Turning output of a robot joint, and front support of its three planet gears. Depths are from the link face.
- Link: three M3 screws at 0, 120 and 240° and three 3 mm dowels between them, on a 27 mm circle, entering 5 and 4 mm.
- Front bearing: 35 mm bore, depth 4.4 to 9.4, behind a 0.2 mm shim of 36.6 mm outside; surrounding ring bore 37.2.
- Rear bearing: 30 mm bore, 13.8 to 17.8, shared with a carrier plate that seats at 13.8 on a 27.99 mm spigot and has M2 screws 12 mm out at the dowels' angles.
- Planets: 14.82 mm across, between 9.4 and 13.8; 4 mm pins, 9 mm out at the M3 angles, from 6.4 to 16.4, within a 0.02 mm zone.
- Rotor bearing: 8 mm outside, 2.5 to 5.5.
- 2.5 N m, plus 25 N sideways 30 mm ahead.
- Keep it light; 2,000 a year.

Each pin pulls with 2,500 / (3 x 9) = 93 N at peak, and its hole must hold a press fit, so I take 7075 bar. Both journals and the plate's register are turned in one holding; the faces are then milled.

The head is 36.6 mm across, leaving 0.3 mm in the surrounding ring. Six pockets, 4.5 mm deep, lighten the face. Spokes of 1.9 mm and round bosses stay at the link's holes, with 4.9 mm of metal under the pockets' floors, less where the pin holes reach beneath them.

Behind, three cuts of 7.9 mm radius clear the planets by about 0.5 mm. What stays between them is three posts, tapped M2 from the rear. They end in arcs of a 28 mm register that centre the plate and enter the rear bearing.

Pin holes are 3.97 mm and 3 mm deep, for up to 0.03 mm of tightness. The centre seat is 7.99 mm for the rotor's bearing.

The model, in FreeCAD:

```python
"""Output flange, turned about z: the link face is at z = 1, and depths from it run toward -z."""

import math

import FreeCAD as App
import Part
from FreeCAD import Vector

FRONT_SEAM = -3
LEAD = 0.3  # lead-in of seats and spigots
SEAT_TIGHT = 0.01  # of a seat on an outer race, which is held to JS6
PIN_TIGHT = 0.03  # a planet's pin (h6) in the flange, whose hole is reamed to H7
SLIP = 0.005  # of a journal in an inner race
RING_SPIGOT = 0.4  # centres the ring and shuts in the output bearing's outer race
SCREW_D = 2
SCREW_PITCH = 0.4
FLANGE_D, FLANGE_FACE, FLANGE_CHAMFER = 36.6, 1, 0.4
FLANGE_HOLE_R, FLANGE_HOLE_D, HOLE_BREAK = 13.5, 3, 0.2
TAPPED_ANGLES, DOWEL_ANGLES = (0, 120, 240), (60, 180, 300)
TAPPED_DEPTH, TAP_DRILL, TAP_DRILL_DEPTH, DOWEL_DEPTH = 6, 2.5, 7.3, 5
POCKET_R0, POCKET_R1, POCKET_DEPTH, POCKET_CORNER = 5.9, 16.4, 4.5, 2
SPOKE_W, BOSS_AT, BOSS_R = 1.9, 12.1, 2.9
PILOT_DEPTH = 2.5  # from the flange's face to the bearing in its centre
REAM_STOCK, REAM_SHORT = 0.2, 0.5  # a blind reamed hole ends in its drilled one
PILOT_BEARING = (3, 8, 3)  # MR83
OUTPUT_BEARING = (35, 44, 5)  # 6707
CARRIER_BEARING = (30, 37, 4)  # 6706
MODULE = 0.3
SUN_TEETH = 12
PLANET_TEETH = 48
GEAR_W = 4
GEAR_SIDE_GAP = 0.2
PLANET_R = MODULE * (SUN_TEETH + PLANET_TEETH) / 2
PIN_D = 4
PIN_DEPTH = 3
SHIM = (35.2, FLANGE_D, 0.2)  # picked from 0.1 to 0.65 thick, to leave the carrier's two bearings without end play
POST_R0, POST_SCREW_R, POST_THREAD, POST_DRILL, PLANET_ROOM = 9.5, 12, 4.3, 5.2, 7.9
RIM_BORE = 28
RIM_H = 1.5
PILOT_SHOULDER_D = 6.6  # touches the outer race only
BEARING_FRONT = FRONT_SEAM - RING_SPIGOT
CAGE_FRONT = BEARING_FRONT - OUTPUT_BEARING[2]
GEAR_FRONT = CAGE_FRONT - GEAR_SIDE_GAP
GEAR_REAR = GEAR_FRONT - GEAR_W
CAGE_REAR = GEAR_REAR - GEAR_SIDE_GAP
RIM_REAR = CAGE_REAR - RIM_H
UP, DOWN = Vector(0, 0, 1), Vector(0, 0, -1)


def polar(radius, angle, z=0):
    return Vector(radius * math.cos(math.radians(angle)), radius * math.sin(math.radians(angle)), z)


def circle_of(radius, angles, z=0):
    return [polar(radius, angle, z) for angle in angles]


def section(*corners):
    """The half section of a turned piece in the XZ plane, from corners (diameter, z) or (diameter, z, chamfer)."""
    plain = [Vector(corner[0] / 2, 0, corner[1]) for corner in corners]
    points = []
    for k, (corner, at) in enumerate(zip(corners, plain)):
        sides = (plain[k - 1], plain[(k + 1) % len(plain)])
        points += [at + (side - at).normalize() * corner[2] for side in sides] if len(corner) > 2 else [at]
    return points


PILOT_REAR = FLANGE_FACE - PILOT_DEPTH - PILOT_BEARING[2]
PILOT_SEAT, CARRIER_JOURNAL = PILOT_BEARING[1] - SEAT_TIGHT, CARRIER_BEARING[0] - SLIP
OUTPUT_FLANGE = section(
    (PILOT_SEAT, FLANGE_FACE, FLANGE_CHAMFER), (FLANGE_D, FLANGE_FACE, FLANGE_CHAMFER), (FLANGE_D, BEARING_FRONT + SHIM[2]), (OUTPUT_BEARING[0] - SLIP, BEARING_FRONT + SHIM[2]),
    (OUTPUT_BEARING[0] - SLIP, CAGE_FRONT, LEAD), (CARRIER_JOURNAL, CAGE_FRONT), (CARRIER_JOURNAL, RIM_REAR, LEAD), (RIM_BORE, RIM_REAR, HOLE_BREAK), (RIM_BORE, CAGE_REAR),
    (2 * POST_R0, CAGE_REAR), (2 * POST_R0, CAGE_FRONT), (PILOT_SHOULDER_D, CAGE_FRONT, LEAD), (PILOT_SHOULDER_D, PILOT_REAR), (PILOT_SEAT, PILOT_REAR))


def arc_about(centre, radius, start, end):
    """The shorter arc from start to end."""
    middle = centre + ((start - centre) + (end - centre)).normalize() * radius
    return Part.Arc(start, middle, end).toShape()


def flange_pocket():
    """The pocket between the holes at 0 and 60 degrees, with the round corners that an end mill leaves."""
    origin, boss = Vector(0, 0, 0), Vector(BOSS_AT, 0, 0)
    # where the end mill's centre runs along the hub, the rim, the boss and the spoke
    hub_r, rim_r = POCKET_R0 + POCKET_CORNER, POCKET_R1 - POCKET_CORNER
    boss_r, spoke_y = BOSS_R + POCKET_CORNER, SPOKE_W / 2 + POCKET_CORNER
    # its centre in the corners from hub to spoke, spoke to boss and boss to rim
    inner = Vector(math.sqrt(hub_r**2 - spoke_y**2), spoke_y, 0)
    middle = Vector(BOSS_AT - math.sqrt(boss_r**2 - spoke_y**2), spoke_y, 0)
    outer_x = (rim_r**2 + BOSS_AT**2 - boss_r**2) / (2 * BOSS_AT)
    outer = Vector(outer_x, math.sqrt(rim_r**2 - outer_x**2), 0)

    to_spoke = Vector(0, -POCKET_CORNER, 0)
    hub_end = inner * (POCKET_R0 / hub_r)
    spoke_start, spoke_end = inner + to_spoke, middle + to_spoke
    boss_start = boss + (middle - boss) * (BOSS_R / boss_r)
    boss_end = boss + (outer - boss) * (BOSS_R / boss_r)
    rim_end = outer * (POCKET_R1 / rim_r)
    half = [
        arc_about(inner, POCKET_CORNER, hub_end, spoke_start),
        Part.LineSegment(spoke_start, spoke_end).toShape(),
        arc_about(middle, POCKET_CORNER, spoke_end, boss_start),
        arc_about(boss, BOSS_R, boss_start, boss_end),
        arc_about(outer, POCKET_CORNER, boss_end, rim_end)]

    # the other half lies across the line at 30 degrees
    normal = polar(1, 120)
    hub_far = hub_end - normal * (2 * hub_end.dot(normal))
    rim_far = rim_end - normal * (2 * rim_end.dot(normal))
    other_half = [edge.mirror(origin, normal) for edge in reversed(half)]
    rim = arc_about(origin, POCKET_R1, rim_end, rim_far)
    hub = arc_about(origin, POCKET_R0, hub_far, hub_end)
    return Part.Face(Part.Wire(half + [rim] + other_half + [hub]))


def hole(radius, depth, at, way):
    return Part.makeCylinder(radius, depth, at, way)


def countersink(radius, at, way):
    """A 90 degree countersink."""
    return Part.makeCone(radius, 0, radius, at, way)


flange = Part.Face(Part.makePolygon(OUTPUT_FLANGE + OUTPUT_FLANGE[:1])).revolve(Vector(0, 0, 0), UP, 360)
pocket = flange_pocket().translated(Vector(0, 0, FLANGE_FACE)).extrude(DOWN * POCKET_DEPTH)
flange = flange.cut([pocket.rotated(Vector(0, 0, 0), UP, 60 * k) for k in range(6)])

# three posts stay between the planets
for at in circle_of(PLANET_R, TAPPED_ANGLES, RIM_REAR):
    flange = flange.cut(Part.makeCylinder(PLANET_ROOM, CAGE_FRONT - RIM_REAR, at))
flange = flange.removeSplitter()

holes = []
# the moving link's three screws and three dowels
for at in circle_of(FLANGE_HOLE_R, TAPPED_ANGLES, FLANGE_FACE):
    holes += [
        hole(FLANGE_HOLE_D / 2, TAPPED_DEPTH, at, DOWN),
        countersink(FLANGE_HOLE_D / 2 + HOLE_BREAK, at, DOWN),
        hole(TAP_DRILL / 2, TAP_DRILL_DEPTH, at, DOWN)]
for at in circle_of(FLANGE_HOLE_R, DOWEL_ANGLES, FLANGE_FACE):
    holes += [
        hole(FLANGE_HOLE_D / 2, DOWEL_DEPTH, at, DOWN),
        countersink(FLANGE_HOLE_D / 2 + HOLE_BREAK, at, DOWN),
        hole((FLANGE_HOLE_D - REAM_STOCK) / 2, DOWEL_DEPTH + REAM_SHORT, at, DOWN)]
# the planets' pins
for at in circle_of(PLANET_R, TAPPED_ANGLES, CAGE_FRONT):
    holes += [
        hole((PIN_D - PIN_TIGHT) / 2, PIN_DEPTH, at, UP),
        countersink(PIN_D / 2 + HOLE_BREAK, at, UP),
        hole((PIN_D - REAM_STOCK) / 2, PIN_DEPTH + REAM_SHORT, at, UP)]
# the posts' screws
for at in circle_of(POST_SCREW_R, DOWEL_ANGLES, CAGE_REAR):
    holes += [
        hole(SCREW_D / 2, POST_THREAD, at, UP),
        hole((SCREW_D - SCREW_PITCH) / 2, POST_DRILL, at, UP)]
for tool in holes:
    flange = flange.cut(tool)

result = flange.removeSplitter()
Part.show(result)
```
